- Identification plate for a pneumatic gripper sold through dealers; 400 a year.
- It sits on the rim of the gripper's rear cap: a plain cylinder 50.8 mm across and 15.9 mm high, with 0.3 mm edge breaks.
- The surface is anodised aluminium, and the plate is stuck on.
- It must stay on when wiped or brushed by a sleeve, and stand out less than 0.5 mm.
- It carries no load. Some grease and dust reach it.

The plate has to follow a 25.4 mm radius without springing off its adhesive. Soft 1050 aluminium, 0.3 mm thick, is cut flat, rolled to that radius and painted. It stays inside the 0.5 mm allowed.

At 12.7 mm high it leaves 3.2 mm of the rim free and keeps off the edge breaks. It wraps 75° of the cap, about 33 mm along the curve, so the whole plate can be read from one side. The corners are rounded to 1.5 mm, because a sharp corner is where a cloth or sleeve would start to peel it.

CAD program (CadQuery, mm):

```python
"""Label."""

import cadquery as cq

HOUSING_D = 50.8
LABEL_ARC = 75
LABEL_H = 12.7
LABEL_T = 0.3
LABEL_CORNER = 1.5

label = (
    cq.Workplane("XZ")
    .moveTo(HOUSING_D / 2, 0)
    .rect(LABEL_T, LABEL_H, centered=False)
    .revolve(LABEL_ARC, (0, 0, 0), (0, 1, 0))
    .edges()
    .filter(lambda e: e.Length() < 2 * LABEL_T)
    .fillet(LABEL_CORNER)
)

result = label
```
